- One of four screws that clamp a motor's rear shield, laminated stator and front shield together.
- Measured from the seat under the head: 13.5 mm of aluminium with a 4.5 mm hole, 95.6 mm of steel sheets with 5 mm holes, then an M4 thread in cast aluminium from 109.1 to 123.1 mm, open at its far end.
- The head lies in a counterbore 7.5 mm across and 4.5 mm deep, and must not stand out of it.
- The joint passes 11.5 Nm by friction at 40 mm radius. Each screw must keep at least 1 kN after 262 sheets have settled.
- It also earths the front shield.
- Air to 40 °C, motor to about 115 °C, drips.
- Need: 20,000 a year.

At 1 kN each, four screws hold 4 x 1000 x 0.15 x 0.04 = 24 Nm, twice the torque. The question is keeping that force while the sheets settle.

I tighten to about 3 kN, which is 340 MPa in an M4 thread, so the screw is 23MnB4 hardened to class 8.8. Its long shank, 3.55 mm thick, stretches about 0.16 mm at that force. Settling of 0.05 mm then costs less than a third of it.

The shank has the thread's pitch diameter because the thread is rolled up from it to 4 mm. At 20,000 a year the blank is headed from wire. A length of 120 mm puts 10.9 mm of thread into the aluminium and ends 3.1 mm before the hole does. The 16 mm thread starts inside the steel holes, so it can't bottom on its run-out. The head, 7 mm across and 4 mm high with a 3 mm hexagon socket, stays below the counterbore's rim. Zinc plating protects it and conducts.

The model, in build123d:

```python
"""Tie screw. An M4 through bolt with a rolled thread, on a shank of the thread's pitch diameter."""

from build123d import *

TIE_L, TIE_SHANK, TIE_THREAD = 120, 3.55, 16
M4_HEAD, M4_HEAD_H, M4_KEY, M4_SOCKET = 7, 4, 3, 2.2
LEAD_IN = 0.4
BOTTOM = (Align.CENTER, Align.CENTER, Align.MIN)
TOP = (Align.CENTER, Align.CENTER, Align.MAX)

with BuildPart() as screw:
    Cylinder(M4_HEAD / 2, M4_HEAD_H, align=BOTTOM)
    chamfer(screw.edges().sort_by(Axis.Z)[-1], LEAD_IN)
    Cylinder(TIE_SHANK / 2, TIE_L, align=TOP)
    with Locations((0, 0, -TIE_L)):
        Cylinder(4 / 2, TIE_THREAD, align=BOTTOM)
    with BuildSketch(Plane.XY.offset(M4_HEAD_H)):
        RegularPolygon(M4_KEY / 2, 6, major_radius=False)
    extrude(amount=-M4_SOCKET, mode=Mode.SUBTRACT)

result = screw.part
```
